On a small welding arm, this link turns on the base and carries the shoulder joint. Datum: the shoulder axis, where the vertical axis crosses it; mm.

- Below: a reducer ring of 90, whose seat is 74 under the datum, held by twelve M3 screws on an 84 circle. Its 63 cover stands 3 above the seat.
- A fixed ring of 160 ends 96 under the datum; its lip seal needs a face to run on. A 10 pin in this link, 54 from the vertical axis, stands 6.5 out into a track in that ring and stops the turn.
- Right: the shoulder reducer's face, 52 from the middle, with a 50 pilot and sixteen M3 threads on a 62 circle.
- Left: a ball bearing, 72 outside, from 48 to 57 from the middle, with a wave washer of 1 behind it.
- On the left face: a stop block with one M5 screw and two 8 dowels. Pins of 4 set the zeros: one in that face, 51 from the shoulder axis, and one in the rim on the left, 91.5 under the datum.
- The upper arm's cheeks stand 116 apart, and its bridge passes 58.5 from the axis.
- A 12.5 cable bundle enters from below and leaves through the left bearing.
- Loads: 107 N m from the drive; 9.2 kN from a stop on the left face, 66 from the axis; 40 J through the stop pin, spent over up to 33 of travel.
- 300 a year, tooling at most 4,000 dollars.

Two crossing axes, a cable path and two stops all meet in this piece. A hollow A356 sand casting gives that shape without a die.

A drum of 114 mm diameter and 114 mm length lies between the cheeks. It clears the bridge by 1.5 mm and each cheek by 1 mm. The drum's shell is 5 mm thick, and the wall under the shoulder reducer's screws 7 mm. At 107 N m each of those carries 107 / (16 × 0.031) = 216 N.

These screws go in from inside. Their 5.5 mm heads on the 62 mm circle span 67.5 mm, so the left bearing's shoulder is opened to 68.5 mm to let them and the cutter through. Pilot and bearing seat are bored in one set-up, because any offset would load both.

The lower deck is 11 mm thick for the M3 threads. A 160 mm flange covers the fixed ring with a 1 mm gap and gives the seal its face. A thickened pad on the left backs the stop.

CAD program (CadQuery, mm):

```python
"""Turret. J1 is the vertical axis and J2 the shoulder axis; right is -y."""

import math
import cadquery as cq

SHOULDER_Z = 335
DRAFT = 1  # flat faces of the castings fall by so many degrees from the parting
WALL = 5
CORE_R = 3
LEAD_IN = 0.5
JOINT_GAP = 1
DOWEL_UNDER = 0.02
COLUMN_D = 160
COLUMN_H = 222
BAND_H = 17
BAND_RECESS = 6
BAND_TOP = COLUMN_H + BAND_H
STOP_TRACK_R = 54
STOP_PIN = (10, 24)
STOP_PIN_OUT = 6.5
TURRET_Z, TURRET_FLANGE_H, NECK_FILLET = BAND_TOP + JOINT_GAP - SHOULDER_Z, 7, 4
NECK_L, NECK_W, NECK_X, DRUM_R, DRUM_Y, DRUM_TOP, DRUM_LIP = 122, 110, 3, 57, 57, 49, 5
HUB_Y, HUB_WALL_Y = 45, 43.5  # machined and cast inner face of the J2 hub
NECK_FLAT_X = 54.5  # from the axis to the front and the back flat, where they run out in the drum
J1_DECK_T, J1_DECK_BORE, NECK_ROOM_R, STOP_PAD = 11, 68, 40, (-32, 18, -81)  # the pad's back, front and lower end
SEAT_Y = 66
STOP_AT = (59.5, -99)  # radius and angle of the block's inner face
STOP_DOWEL = (8, 18)
STOP_DOWEL_AT = [(11.5, -10.5), (11.5, 10.5)]
STOP_SCREW_AT = (6.5, 0)
ZERO_PIN, ZERO_AT = 4, (51, 150)  # radius and angle
NOTCH = (3, 2, 4)

HAT_RING = 14
HAT_NOSE = 14
J1_RING_D, J1_RING_PCD, J1_SCREWS = 90, 84, 12
J2_NOSE_D, J2_NOSE_PCD, J2_PILOT_D, J2_NOSE_SCREWS = 72, 62, 50, 16
BEARING_D, BEARING_W, SHOULDER_D = 72, 9, 68.5
WAVE_T = 1
PITCH = {3: 0.5, 5: 0.8}
TAP_DRILL = {3: 2.5, 5: 4.2}
CLEAR = {3: 3.4}
DRILL_POINT = 140

NOSE_Y = SEAT_Y - HAT_NOSE
J1_SEAT_Z = BAND_TOP - BAND_RECESS + HAT_NOSE + HAT_RING - SHOULDER_Z


def polar(r, angle, about=(0, 0)):
    return about[0] + r * math.cos(math.radians(angle)), about[1] + r * math.sin(math.radians(angle))


def circle_of(pcd, count):
    """A bolt circle; its holes straddle the first axis."""
    return [polar(pcd / 2, 180 / count + 360 * k / count) for k in range(count)]


def rise(length, angle=DRAFT):
    return length * math.tan(math.radians(angle))


def across(y):
    """A workplane in (x, z) that faces -y."""
    return cq.Workplane("XZ", origin=(0, y, 0))


def level(z):
    return cq.Workplane("XY", origin=(0, 0, z))


def rod_y(d, a, b):
    return across(b).circle(d / 2).extrude(b - a)


def rod_z(d, a, b):
    return level(a).circle(d / 2).extrude(b - a)


def turned(place, profile, at=((0, 0),)):
    """Revolves corners (radius, depth) about the normal of a workplane, at each point."""
    tool = cq.Workplane("XZ").polyline(profile).close().revolve(360, (0, 0, 0), (0, 1, 0)).val()
    return place.pushPoints(list(at)).eachpoint(lambda loc: tool.moved(loc), True)


def fitted(place, d, depth):
    """A bore with a lead-in."""
    r = d / 2
    return turned(place, [(0, 0), (r + LEAD_IN, 0), (r, LEAD_IN), (r, depth), (0, depth)])


def blind(place, at, d, depth, drill_d, drill_depth):
    r, pilot = d / 2, drill_d / 2
    tip = rise(pilot, 90 - DRILL_POINT / 2)
    return turned(place, [(0, -0.5), (r, -0.5), (r, depth), (pilot, depth), (pilot, drill_depth),
                          (0, drill_depth + tip)], at)


def tapped(place, at, d, depth):
    return blind(place, at, d, depth, TAP_DRILL[d], depth + 2 * PITCH[d])


def reamed(place, at, d, depth):
    return blind(place, at, d, depth, round(d - 0.2, 1), depth + 1)


def stop_point(u, v):
    """From the stop block's own sketch to that of its link."""
    r, angle = STOP_AT
    return polar(v, angle + 90, polar(r + u, angle))


def turret_skin():
    top, front, back = TURRET_Z + TURRET_FLANGE_H, NECK_X + NECK_L / 2, NECK_X - NECK_L / 2

    # flange, its top falling to the front and the back
    half = COLUMN_D / 2 + 1
    fall = rise(half) / 2
    roof = (
        cq.Workplane("XZ")
        .polyline([(0, top + fall), (half, top - fall), (half, TURRET_Z), (-half, TURRET_Z), (-half, top - fall)])
        .close()
        .extrude(COLUMN_D, both=True)
    )
    skin = rod_z(COLUMN_D, TURRET_Z, top + 2).intersect(roof)

    # neck
    neck = level(top - 2).center(NECK_X, 0).slot2D(NECK_L, NECK_W).extrude(2 - top)
    skin = (
        skin.union(neck)
        .edges(cq.selectors.BoxSelector((back - 3, -NECK_W / 2 - 3, top - 1.5),
                                        (front + 3, NECK_W / 2 + 3, top + 1.5), boundingbox=True))
        .fillet(NECK_FILLET)
    )
    for s, end in ((1, front), (-1, back)):
        flat = (
            cq.Workplane("XZ")
            .polyline([(s * NECK_FLAT_X, 1), (end + s * 0.5, top + 8), (end + s * 9, top + 8), (end + s * 9, 1)])
            .close()
            .extrude(DRUM_Y, both=True)
        )
        skin = skin.cut(flat)

    # drum, flattened on top between its lips
    fall = rise(DRUM_R) / 2
    drum_flat = (
        cq.Workplane("XZ")
        .polyline([(0, DRUM_TOP + 0.5 + fall), (DRUM_R, DRUM_TOP + 0.5 - fall), (DRUM_R, DRUM_R + 1),
                   (-DRUM_R, DRUM_R + 1), (-DRUM_R, DRUM_TOP + 0.5 - fall)])
        .close()
        .extrude(DRUM_Y - DRUM_LIP, both=True)
    )
    skin = skin.union(rod_y(2 * DRUM_R, -DRUM_Y, DRUM_Y)).cut(drum_flat)

    # stop pad
    x0, x1, low = STOP_PAD
    pad = (
        across(DRUM_Y)
        .polyline([(0, -DRUM_R / 2), (x1, -DRUM_R / 2 - 0.5), (x1, low + rise(x1)), (0, low),
                   (x0, low - rise(x0)), (x0, -DRUM_R / 2 - 1)])
        .close()
        .extrude(DRUM_Y - (NECK_W / 2 - 11))
        .edges("|Y and (<X or >X)")
        .filter(lambda e: e.Center().z < low + 10)
        .fillet(7)
    )
    return skin.union(pad)


def turret_room():
    above = (
        cq.Workplane("XZ")
        .center(0, (DRUM_TOP - WALL + DRUM_R) / 2)
        .rect(2 * DRUM_R, DRUM_R - DRUM_TOP + WALL)
        .extrude(DRUM_Y, both=True)
    )
    room = (
        rod_y(2 * (DRUM_R - WALL), -HUB_WALL_Y, HUB_WALL_Y)
        .cut(above)
        .faces("<Y or >Y")
        .edges()
        .fillet(CORE_R)
    )
    deck = J1_SEAT_Z + J1_DECK_T
    neck = (
        level(deck)
        .rect(2 * (DRUM_R - WALL - 1), 2 * HUB_WALL_Y)
        .extrude(-8 - deck)
        .edges("|Z")
        .fillet(NECK_ROOM_R)
        .faces("<Z")
        .edges()
        .fillet(CORE_R)
    )
    return (
        room.union(neck)
        .union(rod_y(J2_PILOT_D - 4, -DRUM_Y - 10, 0))
        .union(rod_y(SHOULDER_D - 4, 0, DRUM_Y + 10))
        .union(rod_z(J1_DECK_BORE - 4, J1_SEAT_Z - 3, deck + 1))
        .union(rod_z(J1_RING_D - 4, TURRET_Z - 10, J1_SEAT_Z - 2))
    )


turret = turret_skin().cut(turret_room())

# The J2 hub: the reducer's nose is screwed to the right wall, the support bearing sits in the left.
turret = (
    turret.cut(rod_y(J2_NOSE_D + 4, -DRUM_Y, -NOSE_Y))
    .cut(fitted(cq.Workplane("ZX", origin=(0, -NOSE_Y, 0)), J2_PILOT_D, NOSE_Y - HUB_WALL_Y + 0.5))
    .cut(rod_y(SHOULDER_D, HUB_WALL_Y - 0.5, DRUM_Y))
    .cut(fitted(across(DRUM_Y), BEARING_D, BEARING_W + WAVE_T))
    .cut(rod_y(SHOULDER_D - 0.5, -HUB_Y, -HUB_WALL_Y))
)

# J1 ring and cover
turret = (
    turret.cut(fitted(level(TURRET_Z), J1_RING_D, J1_SEAT_Z - TURRET_Z))
    .cut(rod_z(J1_DECK_BORE, J1_SEAT_Z, J1_SEAT_Z + J1_DECK_T + 0.5))
)

# holes
nose_holes = (
    across(0.5 - HUB_Y)
    .pushPoints(circle_of(J2_NOSE_PCD, J2_NOSE_SCREWS))
    .circle(CLEAR[3] / 2)
    .extrude(NOSE_Y - HUB_Y + 1)
)
turret = (
    turret.cut(nose_holes)
    .cut(tapped(level(J1_SEAT_Z), circle_of(J1_RING_PCD, J1_SCREWS), 3, 7.5))
    .cut(reamed(level(TURRET_Z), [(STOP_TRACK_R, 0)], STOP_PIN[0] - DOWEL_UNDER, STOP_PIN[1] - STOP_PIN_OUT))
    .cut(reamed(across(COLUMN_D / 2), [(0, TURRET_Z + TURRET_FLANGE_H / 2)], ZERO_PIN, 5))
    .cut(reamed(across(DRUM_Y), [polar(*ZERO_AT)], ZERO_PIN, 5))
    .cut(tapped(across(DRUM_Y), [stop_point(*STOP_SCREW_AT)], 5, 9))
    .cut(reamed(across(DRUM_Y), [stop_point(*at) for at in STOP_DOWEL_AT],
                STOP_DOWEL[0] - DOWEL_UNDER, STOP_DOWEL[1] / 2))
)

# zero mark in the round edge of the drum
mark = (
    across(DRUM_Y)
    .center(DRUM_R - NOTCH[1] + NOTCH[0] / 2 + 2, 0)
    .slot2D(4 + NOTCH[0], NOTCH[0])
    .extrude(NOTCH[2])
)
result = turret.cut(mark)
```
